A drone's hub needs an upper plate that closes the frame over twelve arm clamps, two to an arm, yet leaves the electronics and screws below within reach. Positions are from the hub's centre, x forward.

- It is screwed to M3 threads 17 mm either side of six lines at 30, 90, 150, 210, 270 and 330 degrees, at radii 67 and 108 mm, and to posts at (±84.3, ±98) and (±122, ±15).
- A hexagonal circuit board, 112 mm across flats that face the arms, must lift out.
- So must two modules, up to 30 x 24 mm, at x = ±98.
- Each clamp's M3 pinch screw (5.5 mm head, 2.5 mm key) lies 28.5 mm anticlockwise of its line and is tightened from above.
- Four groups of leg screws with 5.7 mm heads, at x = ±49.5 and ±62.5, y = ±92.8 and ±103.8, are also driven from above.
- The cover's inside walls are twelve flats: 139 mm out at 0 and 30 degrees, 132 at 60, 125 at 90, mirrored.
- Each arm lifts up to 95 N at radius 700.
- 200 are needed yearly.

Access decides this plate. A hexagonal opening 118 mm across flats passes the board with 3 mm to spare on each side. It still leaves 4.6 mm of metal beside the nearest countersinks. Windows of 36 x 30 mm let the two modules out.

Over each leg a 44 x 30 mm window exposes all four screws. The pinch screws get 4.5 mm holes instead. These pass the key but not the 5.5 mm head, so a loosened screw can't escape into the hub.

The plate is 2.5 mm 6061-T6 sheet, laser-cut, then drilled and countersunk in a jig and anodised. That thickness takes the 1.75 mm deep countersinks, whose heads centre the clamps and posts. The outline stays 1 mm inside the cover's walls, with 12 mm corners.

CAD program (CadQuery, mm):

```python
"""Top plate."""

import math
import cadquery as cq


def sin(degrees):
    return math.sin(math.radians(degrees))


def cos(degrees):
    return math.cos(math.radians(degrees))


CLEAR = {3: 3.4, 4: 4.5, 5: 5.5}
SINK_D = 6.7
ARM_ANGLES = (30, 90, 150, 210, 270, 330)
HUB_FACES = {0: 142, 30: 142, 60: 135, 90: 128}  # bearing: distance of the cover's outside at the arms' height, from where it leans inward; mirrored both ways
SHELL_DRAFT = 4
SHELL_WALL = 1.5
PLATE_T, PLATE_INSET, PLATE_CORNER = 2.5, 4, 12
TOP_OPENING = 118
MODULE_X, MODULE_WINDOW, LEG_WINDOW_R, LEG_WINDOW = 98, (36, 30), 102, (44, 30)
BAYS = (60, 120, 240, 300)
CLAMP_SCREW_Y = 17
CLAMP_PINCH_Y = 28.5
CLAMP_RADII = (67, 108)
SPACER_D = 13
SPACER_SHIFT = 24
END_SPACER = (122, 15)


def spot(angle, x, y=0):
    """The point (x, y) of a frame turned by angle about the plate's centre."""
    return (x * cos(angle) - y * sin(angle), x * sin(angle) + y * cos(angle))


WALLS = sorted({(turn % 360, r) for a, r in HUB_FACES.items() for turn in (a, -a, 180 - a, 180 + a)})
SHELL_SPACERS = [spot(a, HUB_FACES[60] - SHELL_WALL / cos(SHELL_DRAFT) - SPACER_D / 2, side * SPACER_SHIFT)
                 for a, side in ((60, -1), (120, 1), (240, -1), (300, 1))]
SPACERS = SHELL_SPACERS + [(sx * END_SPACER[0], sy * END_SPACER[1]) for sx in (-1, 1) for sy in (-1, 1)]


def hub_outline(inset):
    corners = []
    for (a, p), (b, q) in zip(WALLS, WALLS[1:] + WALLS[:1]):
        p, q = p - inset, q - inset
        corners.append(((p * sin(b) - q * sin(a)) / sin(b - a), (q * cos(a) - p * cos(b)) / sin(b - a)))
    return corners


CLAMP_PLACES = [(a, r) for a in ARM_ANGLES for r in CLAMP_RADII]
PLATE_POSTS = [spot(a, r, y) for a, r in CLAMP_PLACES for y in (-CLAMP_SCREW_Y, CLAMP_SCREW_Y)] + SPACERS
PINCH_SCREWS = [spot(a, r, CLAMP_PINCH_Y) for a, r in CLAMP_PLACES]


def window(size, corner):
    return cq.Workplane("XY").rect(*size).extrude(PLATE_T).edges("|Z").fillet(corner)


plate = (
    cq.Workplane("XY")
    .polyline(hub_outline(PLATE_INSET)).close()
    .extrude(PLATE_T)
    .edges("|Z").fillet(PLATE_CORNER)
)

opening = (
    cq.Workplane("XY")
    .polygon(6, TOP_OPENING / cos(30))
    .extrude(PLATE_T)
    .edges("|Z").fillet(PLATE_CORNER)
)
plate = plate.cut(opening)

for x in (-MODULE_X, MODULE_X):
    plate = plate.cut(window(MODULE_WINDOW, 5).translate((x, 0, 0)))

for a in BAYS:  # over the leg sockets' screws
    leg_window = window(LEG_WINDOW, 8).translate((LEG_WINDOW_R, 0, 0))
    plate = plate.cut(leg_window.rotate((0, 0, 0), (0, 0, 1), a))

plate = (
    plate
    .faces(">Z").workplane(origin=(0, 0, PLATE_T))
    .pushPoints(PINCH_SCREWS).hole(CLEAR[4])  # over the pinch screws
    .faces(">Z").workplane(origin=(0, 0, PLATE_T))
    .pushPoints(PLATE_POSTS).cskHole(3.2, SINK_D, 90)
)

result = plate
```
